- Job: the top cover of a machine cabinet's right bay, beside the opening in which a table runs. The table overhangs the cover by 75 mm on that side, and passes 46 mm above it.
- Fits between welded 40 mm square tubes. Clear opening 410 mm (x) by 1,220 mm (y). Tube corners have a 3 mm radius. On the tube farthest from the table lies a 6.35 mm plate, its edge in line with the tube's inner side.
- Its face has to be level with the tubes' top faces, so that film offcuts wipe off.
- Carries hand tools and an operator's hand, no fixed equipment. No support under the middle.
- Permanent, and painted together with the frame.
- Quantity: 20 a year.

The face must be flush with the tubes, so the panel can't simply lie on top of them. I make it a shallow tray from 1.21 mm DC01, laser cut and folded, with a 16 mm lip down along each edge. The lips lie along the tubes' sides, where they can be stitch welded, and they stiffen the edges.

The tray is 408 by 1,218 mm. At 410 by 1,220 mm, the same as the opening, it would have no clearance for the scatter of folding and of the welded frame, and might not go in. The smaller size leaves 1 mm a side, which the stitches bridge.

The outer bend radius comes to 2.8 mm (1.6 inside plus the sheet), nearly the tubes' own 3 mm, so the seam along the lips is an even shallow groove on three sides, with the 1 mm gap at its bottom. On the fourth the plate's edge stands 6.35 mm above the face, so offcuts have to be wiped along it, to the front. Wiped straight away from it, they would drop into the table's opening and onto its guide rails.

The lips stop 50 mm short of each corner, with a 2 mm relief at their ends. That lets all four fold without meeting, and no corner has to be welded shut. It also leaves 48 mm of bare laser-cut edge on both sides of every corner, where a wiping hand meets it. Left square, these edges could cut it, so their upper side is broken by 0.3 mm before the tray is welded in. The middle is unsupported over 408 mm and will give under a hand. For loose tools I accept that and save a stiffener. Tools, and hands while the table can move, have to stay off the cover's 75 mm on the table's side and off the 40 mm tube beside it, where the table passes only 46 mm above the face; that band, 115 mm from the opening's edge, must be marked to be kept clear; the model doesn't have this marking yet. A hand needs 100 mm not to be crushed (ISO 13854), and a mark doesn't stop one. The table runs only while both start buttons are held, which keeps the operator's own hands away. It doesn't protect a second person, so the machine's risk assessment must settle how others are kept back before the table is run.

The part in CadQuery (millimetres):

```python
"""Right deck."""

import cadquery as cq


def pm(half, middle=0):
    return (middle - half, middle + half)


T1 = 1.21
BEND_R = 1.6
EDGE_BREAK = 0.3  # on the cut edges that a hand meets
WIDTH = 1800
DEPTH = 1300
TUBE = 40
BED_X = -110
TUNNEL = 720
INNER_X = WIDTH / 2 - TUBE
INNER_DEPTH = DEPTH - 2 * TUBE
TUNNEL_XS = pm(TUNNEL / 2 + TUBE / 2, BED_X)
RIGHT_BAY = INNER_X - TUNNEL_XS[1] - TUBE / 2
STRIP_W = 200
RIGHT_DECK = RIGHT_BAY + TUBE - STRIP_W
DECK_GAP = 1  # on each side, for the scatter of folding and of the welded frame
PANEL_LIP = 16
PANEL_CORNER = 50
RELIEF = 2


def folded_lip(reach, along, t):
    """A lip folded down at x = reach, with its bend radii."""
    bend = BEND_R + t
    return (
        cq.Workplane("XZ")
        .moveTo(reach, -PANEL_LIP)
        .lineTo(reach, -bend)
        .tangentArcPoint((reach - bend, 0), relative=False)
        .lineTo(reach - bend - 1, 0)
        .lineTo(reach - bend - 1, -t)
        .lineTo(reach - bend, -t)
        .tangentArcPoint((reach - t, -bend), relative=False)
        .lineTo(reach - t, -PANEL_LIP)
        .close()
        .extrude(along, both=True)
    )


w = RIGHT_DECK - 2 * DECK_GAP
h = INNER_DEPTH - 2 * DECK_GAP
t = T1

bend = BEND_R + t
panel = cq.Workplane("XY").box(w, h, t).translate((0, 0, -t / 2))
for k, (reach, along) in enumerate([(w / 2, h / 2 - PANEL_CORNER), (h / 2, w / 2 - PANEL_CORNER)] * 2):
    relief = (
        cq.Workplane("XY")
        .box(bend + 1, 2 * (along + RELIEF), t)
        .translate((reach - (bend + 1) / 2, 0, -t / 2))
    )
    lip = folded_lip(reach, along, t)
    panel = panel.cut(relief.rotate((0, 0, 0), (0, 0, 1), 90 * k))
    panel = panel.union(lip.rotate((0, 0, 0), (0, 0, 1), 90 * k))

panel = (
    panel.faces(">Z")
    .edges()
    .filter(lambda e: abs(e.Length() - PANEL_CORNER + RELIEF) < 0.01)
    .chamfer(EDGE_BREAK)  # the corners, between the lips
)

result = panel
```
